On the inside of a heavy cabinet door, near its foot, a small steel roller runs onto the sill and carries the door when it is shut. This is the roller's axle.

- The roller is 13 mm wide with a 6.2 mm bore, and must turn freely.
- Two steel brackets, each 2 mm thick, stand 14 mm apart inside. Both have reamed 6 mm holes.
- The axle goes in from one side after the door is painted. It must not turn or work its way out, and nothing may need fitting at its far end.
- Load: up to 300 N from the door, across the axle, each time it shuts.
- It sits behind the door's seal, where moisture may condense.
- Quantity: 2,000 a year.

I use a plain 6 mm pin that holds itself by a short knurl. It is turned from free-cutting bar, as a round part with one knurl needs no more, and zinc plated against condensation.

The load is small for this diameter. Taken as a point load midway between brackets 16 mm apart, 300 N bends it with 300 x 16 / 4 = 1,200 N mm. Over a section modulus of 21 mm³ that is 57 MPa, so the steel needs no hardening.

The pin is 20 mm long against 18 mm over the brackets. The 1 mm that stands out at the far side holds the 0.4 mm lead chamfer, so the full diameter bears in the hole.

At the other end the last 3 mm are knurled to 6.1 mm. The teeth bite into the first bracket only and end at its inner face, clear of the roller. The plain end goes in first, so the teeth never reach the second bracket.

CAD program (CadQuery, mm):

```python
"""Roller pin."""

import cadquery as cq

KNURL, PIN_LEAD = 0.1, 0.4  # a knurl's teeth over the pin's diameter; the chamfer at its other end
ROLLER_PIN = 6
ROLLER_PIN_L = 20
ROLLER_KNURL = 3
d = ROLLER_PIN
length = ROLLER_PIN_L
knurl = ROLLER_KNURL

pin = (
    cq.Workplane("XY")
    .circle(d / 2)
    .extrude(length)
    .faces("<Z")
    .edges()
    .chamfer(PIN_LEAD)
)
knurled_end = (
    cq.Workplane("XY", origin=(0, 0, length))
    .circle((d + KNURL) / 2)
    .extrude(-knurl)
)

result = pin.union(knurled_end)
```
